The front bearing of a servo motor sits in an aluminium bracket that can reach 100 C. We need a piece between the two that limits how far the bearing's seat loosens.

Datum: the floor of the bracket's bore. The bore is 89 across and 18.9 deep. The bearing is 85 outside and 19 wide and stands on the same floor. A flat plate clamps the bearing's outer ring at 19, so nothing else may reach that height. The bearing passes on about 2,600 N radially at peak belt pull. It must slide in by hand pressure and end up without play at 20 C. Quantity: 6,000 a year.

Aluminium grows away from an 85 mm steel ring by 85 × 11.5e-6 × 80 = 0.08 mm between 20 and 100 C. A steel liner grows with the bearing, so the hot seat has about 0.025 of play. It is turned from C45 tube, and its bore is ground.

The outside is 89.08, a press fit of 0.08 in the bracket. Pressing closes the bore by about 0.03, and the knurl can close it further, so it is ground to 84.995 in the bracket and is snug on the ring. When hot, it opens by the same 0.03, to 85.025. The wall is 2.0.

When hot, the bracket grows by the same 0.08 at the liner's outside, which uses up the press. With a plain outside, the liner could then creep. It therefore has a straight knurl round its middle, 6 wide, of pitch 1 and 89.3 across its crests, rolled before the bore is ground. When hot, the crests still stand (89.3 - 89 - 0.08) / 2 = 0.11 over the bracket's bore, and bite into it or press on it. But they also press on the thin wall, and where they flex it instead of biting, the bore closes by up to 0.03 × 0.3 / 0.08 = 0.11: the bearing would no longer slide in. The bore is therefore left at 84.8, and is ground to 85.025 - 0.03 = 84.995 once the liner is in the bracket, which is held true by its spigot. The program draws the bore as ground. The liner is 18.5 long and stays 0.5 below the clamping plate. Chamfers of 0.5 at both ends lead the liner into the bracket and the bearing into the liner.

The part in build123d (millimetres):

```python
"""Front bearing liner. The floor of the bracket's bore lies at z = 6, and Z points out of the bore."""

from build123d import *

LEAD_IN = 0.5
FRONT_BEARING, FRONT_BEARING_Z = (45, 85, 19), 6  # 6209, fixed
SLEEVE_WALL, FRONT_PLAY, FRONT_PRESS = 2, -0.005, 0.08  # the front liner's bore is left at 84.8, and ground to this snug fit once it is in the bracket
SLEEVE_KNURL_D, SLEEVE_KNURL_W, SLEEVE_RIDGES = 89.3, 6, 280  # straight knurl of pitch 1, which holds the front liner when heat has used up the press
FRONT_HUB_END = FRONT_BEARING_Z + FRONT_BEARING[2]


def figure(points, plane=Plane.XY):
    """A closed outline through (u, v) or (u, v, corner radius)."""
    with BuildSketch(plane) as sketch:
        with BuildLine():
            Polyline(*[p[:2] for p in points], close=True)
        make_face()
        for p in points:
            if len(p) == 3:
                fillet(sketch.vertices().sort_by_distance((p[0], p[1], 0))[0], p[2])
    return sketch.sketch


def section(points):
    """Half section (radius, z) of a round piece."""
    return figure(points, Plane.XZ)


def tube(bore, outside, z0, z1, inner=0, outer=0):
    """Half section of a ring, with chamfers on its inner and outer edges."""
    a, b = bore / 2, outside / 2
    points = [(a, z0 + inner), (a + inner, z0), (b - outer, z0), (b, z0 + outer), (b, z1 - outer), (b - outer, z1), (a + inner, z1), (a, z1 - inner)]
    return section(list(dict.fromkeys(points)))


def sleeve_sizes(bearing, play, press, z0, z1):
    """Bore, outside and ends of a steel bearing liner."""
    return bearing[1] + play, bearing[1] + 2 * SLEEVE_WALL + press, z0, z1


FRONT_SLEEVE = sleeve_sizes(FRONT_BEARING, FRONT_PLAY, FRONT_PRESS, FRONT_BEARING_Z, FRONT_HUB_END - 0.5)
SLEEVE_KNURL_Z = (FRONT_SLEEVE[2] + FRONT_SLEEVE[3] - SLEEVE_KNURL_W) / 2
RIDGE_H = (SLEEVE_KNURL_D - FRONT_SLEEVE[1]) / 2

with BuildPart() as sleeve:
    revolve(tube(*FRONT_SLEEVE, LEAD_IN, LEAD_IN), Axis.Z)
    with BuildSketch(Plane.XY.offset(SLEEVE_KNURL_Z)):  # the ridges that the roll raises; its furrows between them aren't drawn
        with PolarLocations(FRONT_SLEEVE[1] / 2, SLEEVE_RIDGES, 180 / SLEEVE_RIDGES):
            Polygon((RIDGE_H, -1.5 * RIDGE_H), (RIDGE_H, 1.5 * RIDGE_H), (-RIDGE_H, 3.5 * RIDGE_H), (-RIDGE_H, -3.5 * RIDGE_H), align=None)
    extrude(amount=SLEEVE_KNURL_W)

result = sleeve.part
```
